- The top surface of a vehicle's lifting deck, on which loaded racks stand.
- Datum: the vehicle's middle, x across and y to the rear.
- It lies on a stiff 12 mm steel frame, which backs it nearly everywhere outside the hatch.
- Body walls stand at x ±358 mm; end covers begin at y −333 and +350 mm.
- A hatch of 400 × 520 mm, 4 mm thick with 4 mm corners, lies flush in it, centred on the datum.
- Three jack heads, 38 mm across, must stay visible at (−270, −234), (270, −234) and (0, 298) mm.
- The frame has six tapped M5 holes for this plate, each 37 mm from a jack head's centre: in front of and behind the front two heads, left and right of the rear one.
- Load: 10 kN, pressed on and slid about. Nothing may stand above the surface.
- 200 a year.

The frame underneath carries the load, so this plate is a wearing surface and not a beam. It is 4 mm S235, laser-cut and powder coated, level with the hatch beside it. It can be replaced without touching the frame.

The outline is 710 × 677 mm, which leaves 3 mm to the body walls and end covers: free to rise, too narrow for a finger. The hatch opening is 402 × 522 mm, 1 mm larger on each side. Three 40 mm holes clear the jack heads by 1 mm all round.

Six countersunk M5 screws hold it, two beside each jack opening, 37 mm from its centre. Their countersinks are 2.85 mm deep and leave over 1 mm of plate below, so the heads lie flush and a rack can slide over them. The load itself presses the plate down, so the screws only keep it in place.

CAD program (FreeCAD, mm):

```python
"""Deck plate."""

import math
import FreeCAD as App
import Part
from FreeCAD import Vector

SIDES = (-1, 1)  # left and right


def sin(degrees):
    return math.sin(math.radians(degrees))


def cos(degrees):
    return math.cos(math.radians(degrees))


CLEAR = {3: 3.4, 4: 4.5, 5: 5.5, 6: 6.6, 8: 9, 10: 11, 12: 13.5}  # ISO 273 medium
SINK = {4: 9, 5: 11.2}  # countersinks for ISO 10642
HALF_WIDTH = 360
DECK_END = {-1: 330, 1: 347}  # middle to the deck's front and rear edge
SKIN = 2
COVER_GAP = 3
DECK_T = 4
DECK, DECK_MID = (2 * (HALF_WIDTH - SKIN - COVER_GAP), DECK_END[1] + DECK_END[-1]), (DECK_END[1] - DECK_END[-1]) / 2
HATCH = (400, 520)
HATCH_R = 4
HATCH_GAP = 1
JACKS, JACK_TURNS = [(-270, -234), (270, -234), (0, 298)], (90, 90, 0)
OPENING_D = 40
HEAD_SCREW_AT = 37
HEAD_HOLES = [(x + s * HEAD_SCREW_AT * cos(a), y + s * HEAD_SCREW_AT * sin(a)) for (x, y), a in zip(JACKS, JACK_TURNS) for s in SIDES]


def rounded_plate(width, depth, radius, mid_y=0):
    """Plate of the deck's thickness with rounded corners, centred on (0, mid_y)."""
    plate = Part.makeBox(width, depth, DECK_T, Vector(-width / 2, mid_y - depth / 2, 0))
    corners = [e for e in plate.Edges if e.BoundBox.ZLength > DECK_T / 2]
    return plate.makeFillet(radius, corners)


deck = rounded_plate(*DECK, 1, DECK_MID)
deck = deck.cut(rounded_plate(HATCH[0] + 2 * HATCH_GAP, HATCH[1] + 2 * HATCH_GAP, HATCH_R + HATCH_GAP))
for x, y in JACKS:
    deck = deck.cut(Part.makeCylinder(OPENING_D / 2, DECK_T + 2, Vector(x, y, -1)))
for x, y in HEAD_HOLES:
    deck = deck.cut(Part.makeCylinder(CLEAR[5] / 2, DECK_T + 2, Vector(x, y, -1)))
    # 90 degree countersink: as deep as its radius
    deck = deck.cut(Part.makeCone(SINK[5] / 2, 0, SINK[5] / 2, Vector(x, y, DECK_T), Vector(0, 0, -1)))

result = deck
Part.show(result)
```
